An air pump needs its moving wall, which must also seal the joint between the pump's frame and the plate under it. The two clamp faces are 17 x 21 mm, held 0.76 mm apart by corner pads, with screws at (±6.4, ±8.3) from the centre; both are open inside an oval 12 x 16 mm. In the middle, a rod's foot and a plate, both ovals of 7 x 11 mm, grip the part with 0.38 mm between them, round a 3.4 mm boss. This middle moves 0.4 mm to either side of the frame's face, 150 times a second, against 20 kPa either way. It works in air at 10 to 40 °C, and 10,000 are used a year.

The part has to bend millions of times and seal at two clamps, so I press it in silicone of 40 Shore A.

The rim is 1.0 mm thick and the middle 0.5 mm; in their gaps of 0.76 and 0.38 mm both are squeezed by 24 %. The rim has rounded ends, which leave the corners to the pads, and is notched where the screws pass.

The free web is 0.5 mm thick and about 2.5 mm wide. I mould it dished by 0.4 mm, the shape it has at one end of the stroke. A flat web would be stretched by 1.3 % at both ends (2.53 against 2.50 mm); the dished one has its natural length there and mainly bends. The flat middle is 0.4 mm larger than the clamping ovals, so their edges do not press on the slope. The mould parts on the rim's edge, which keeps flash off the sealing faces.

The model, in OpenSCAD:

```openscad
// Diaphragm. Of 40 Shore A, moulded dished, as it lies at the end of the pressure stroke; z = 0 is the top of its rim

$fn = 96;

PUMP_W = 17;
PUMP_L = 21;
PUMP_SCREWS = [for (x = [-6.4, 6.4], y = [-8.3, 8.3]) [x, y]];
OVAL = [16, 12];
PISTON = [11, 7];
THROW = 0.4;
ROD_BOSS = 3.4;
DIAPHRAGM_T = 0.5;
RIM_T = 1;
eps = 0.01;

// size is [length along y, width along x]
module oval(size) {
    hull()
        for (s = [-1, 1])
            translate([0, s * (size[0] - size[1]) / 2])
                circle(d = size[1]);
}

module pump_outline() {
    difference() {
        oval([PUMP_L, PUMP_W]);
        for (p = PUMP_SCREWS)
            translate(p) circle(0.9);
    }
}

// Tapers down by THROW from z, with a lip of eps above z
module dish(z) {
    translate([0, 0, z]) {
        hull()
            for (s = [-1, 1])
                translate([0, s * (OVAL[0] - OVAL[1]) / 2, -THROW])
                    cylinder(h = THROW, d1 = PISTON[1] + 0.4, d2 = OVAL[1]);
        linear_extrude(eps) oval(OVAL);
    }
}

difference() {
    union() {
        difference() {
            translate([0, 0, -RIM_T])
                linear_extrude(RIM_T) pump_outline();
            translate([0, 0, -DIAPHRAGM_T - RIM_T])
                linear_extrude(RIM_T) oval(OVAL);
        }
        dish(-DIAPHRAGM_T);
    }
    dish(0);
    cylinder(h = 4, d = ROD_BOSS, center = true);
}
```
